An air cylinder stops its piston at both ends on a soft ring, one on each piston face. With two in every cylinder, 6,000 are needed a year.

- Seat: 22 mm diameter, 1.6 mm deep, with an undercut 22.9 mm across and 0.8 mm high at its floor. The ring must stay in it without glue.
- Through its middle passes a 12 mm rod on one side, an 8.5 mm bolt head on the other.
- It strikes a flat metal face, 14.6 mm inside and 22 mm outside at the smaller of the two stops. The free ring's face must stand 1.6 mm above the seat's rim.
- Each stop takes 0.18 J of moving energy while air still pushes with up to 491 N. It should give less than 1.5 mm.
- When the piston starts back, air must reach the area inside the ring.
- Grease, compressed air, -10 to 60 °C.

Grease and this temperature range suit nitrile, and the snap-in shape calls for moulding. I choose 90 Shore A because the ring is only 3.2 mm thick and has to stop the load in less than 1.5 mm.

The ring is 22 mm outside and 14.6 mm inside, the same as the smaller striking face, so all of it is backed. A bead 22.8 mm across and 0.8 mm high at the back snaps into the undercut, and its chamfer helps it in. The mould parts at the bead's shoulder.

Three radial grooves, 1.5 mm wide and 0.5 mm deep, cross the striking face. Without them a seated ring would shut the air out of its middle.

They leave 213 - 17 = 196 mm² to bear. I estimate 0.9 mm of squeeze and 1.6 kN at full air pressure, which a test has to confirm.

The model, in build123d:

```python
"""Bumper. Nitrile of 90 Shore A. The back, with the bead, is z = 0; the vented face strikes the flat metal face."""

from build123d import *

EDGE = 0.3  # lead-in and edge break
BUMPER_SEAT, BUMPER_ID, BUMPER_PROUD = (22, 1.6), 14.6, 1.6  # the rubber has room to bulge, inward and outward
BEAD_D = 22.8
BEAD_H = 0.8
BUMPER_VENTS, BUMPER_VENT_W, BUMPER_VENT_DEPTH = 3, 1.5, 0.5  # let the air under a seated bumper
BUMPER_T = BUMPER_SEAT[1] + BUMPER_PROUD
ABOVE = (Align.CENTER, Align.CENTER, Align.MIN)


def rim(part, d, z):
    """The round edge of that diameter at that height."""
    return part.edges().filter_by(GeomType.CIRCLE).filter_by(lambda e: abs(2 * e.radius - d) < 1e-3 and abs(e.arc_center.Z - z) < 1e-3)


with BuildPart() as bumper:
    Cylinder(BEAD_D / 2, BEAD_H, align=ABOVE)
    chamfer(rim(bumper, BEAD_D, 0), EDGE)
    Cylinder(BUMPER_SEAT[0] / 2, BUMPER_T, align=ABOVE)
    Cylinder(BUMPER_ID / 2, BUMPER_T, align=ABOVE, mode=Mode.SUBTRACT)
    with BuildSketch(Plane.XY.offset(BUMPER_T)):
        with PolarLocations((BUMPER_SEAT[0] + BUMPER_ID) / 4, BUMPER_VENTS):
            Rectangle(BUMPER_ID / 2, BUMPER_VENT_W)
    extrude(amount=-BUMPER_VENT_DEPTH, mode=Mode.SUBTRACT)

result = bumper.part
```
